- Closes the slot down the tail of a robot arm's cover. A dealer removes it so that the cover can lift off past a cable conduit.
- Datum: the cover's lower rim and the axis of its round tail.
- Cover's outside: 54 mm radius at the rim, leaning in 1.2° upward. Near the slot this surface ends at about 206 mm height; above that it lies 2.5 mm further in. The top edge rounds off from 218.8 mm.
- Slot: 50 mm wide, full height.
- M3 threads in the cover, square to its wall: ±38° from the slot's middle, at heights of 15, 100 and 185 mm.
- The cover is white ABS, and colour and thermal movement must match.
- It carries no load, but must not rattle at fast arm moves.
- 500 a year.

To match the cover in colour and expansion it is moulded in the same white ABS. An open shell of 88° has no undercut, so the mould is simple, with no slides.

The shell is 2.5 mm thick and 218.8 mm high, ending where the cover's top edge starts to round. Its inner face follows the cover's 1.2° lean and steps in 2.5 mm at about 209.5 mm, just above the point where the cover's surface does. The 88° sweep overlaps the slot by at least 7 mm a side and leaves material outside the screws at ±38°.

Six M3 screws in three pairs hold it tight along its height against rattling. Their holes stand square to the leaning wall, which a straight-opening mould cannot form, so they are drilled in a jig.

The part in CadQuery (millimetres):

```python
"""Tail cover. z = 0 is the cover's lower rim; the axis of its round tail stands at x = 26, and the slot's middle lies toward +x from there."""

import math
import cadquery as cq

CLEARANCE = {3: 3.4}  # ISO 273 medium


def polar(radius, angle, centre=(0, 0)):
    return centre[0] + radius * math.cos(math.radians(angle)), centre[1] + radius * math.sin(math.radians(angle))


TAIL_X = 26
TAIL_R = 51.5
COVER_H = 222
COVER_WALL = 2.5
COVER_DRAFT = 1.2
FLANK_STEP = 2.5
COVER_EDGE_R = 3.2
TAIL_COVER_SWEEP, TAIL_COVER_H, TAIL_COVER_JOG, TAIL_COVER_END_DRAFT = 88, COVER_H - COVER_EDGE_R, 209.5, 0.05
TAIL_COVER_SCREW_ANGLE, TAIL_COVER_SCREW_Z = 38, (15, 100, 185)


def tail_radius(z, step=FLANK_STEP):
    return TAIL_R + step - z * math.tan(math.radians(COVER_DRAFT))


def tail_spots():
    """Where the tail cover's screws enter the cover, square to its wall."""
    rise = math.tan(math.radians(COVER_DRAFT))
    return [
        cq.Plane(origin=(*polar(tail_radius(z), angle, (TAIL_X, 0)), z), normal=(*polar(1, angle), rise))
        for z in TAIL_COVER_SCREW_Z
        for angle in (TAIL_COVER_SCREW_ANGLE, -TAIL_COVER_SCREW_ANGLE)
    ]


def tail_cover_line(out, low, high):
    """A face of the tail cover as (radius, z), so far out from the cover: it steps in just above the cover's own step."""
    jog = TAIL_COVER_JOG + out * math.tan(math.radians(22.5))
    return [(tail_radius(z, step) + out, z) for z, step in ((low, FLANK_STEP), (jog, FLANK_STEP), (jog + FLANK_STEP, 0), (high, 0))]


def tail_cover_shell():
    inside = tail_cover_line(0, TAIL_COVER_END_DRAFT, TAIL_COVER_H - TAIL_COVER_END_DRAFT)
    outside = tail_cover_line(COVER_WALL, 0, TAIL_COVER_H)
    return (
        cq.Workplane("XZ")
        .polyline([*outside, *reversed(inside)])
        .close()
        .revolve(TAIL_COVER_SWEEP, (0, 0), (0, 1))
        .rotate((0, 0, 0), (0, 0, 1), -TAIL_COVER_SWEEP / 2)
        .translate((TAIL_X, 0, 0))
    )


cover = tail_cover_shell()
for spot in tail_spots():
    cover = cover.cut(cq.Workplane(spot).workplane(offset=COVER_WALL).circle(CLEARANCE[3] / 2).extrude(-(COVER_WALL + 1)))

result = cover
```
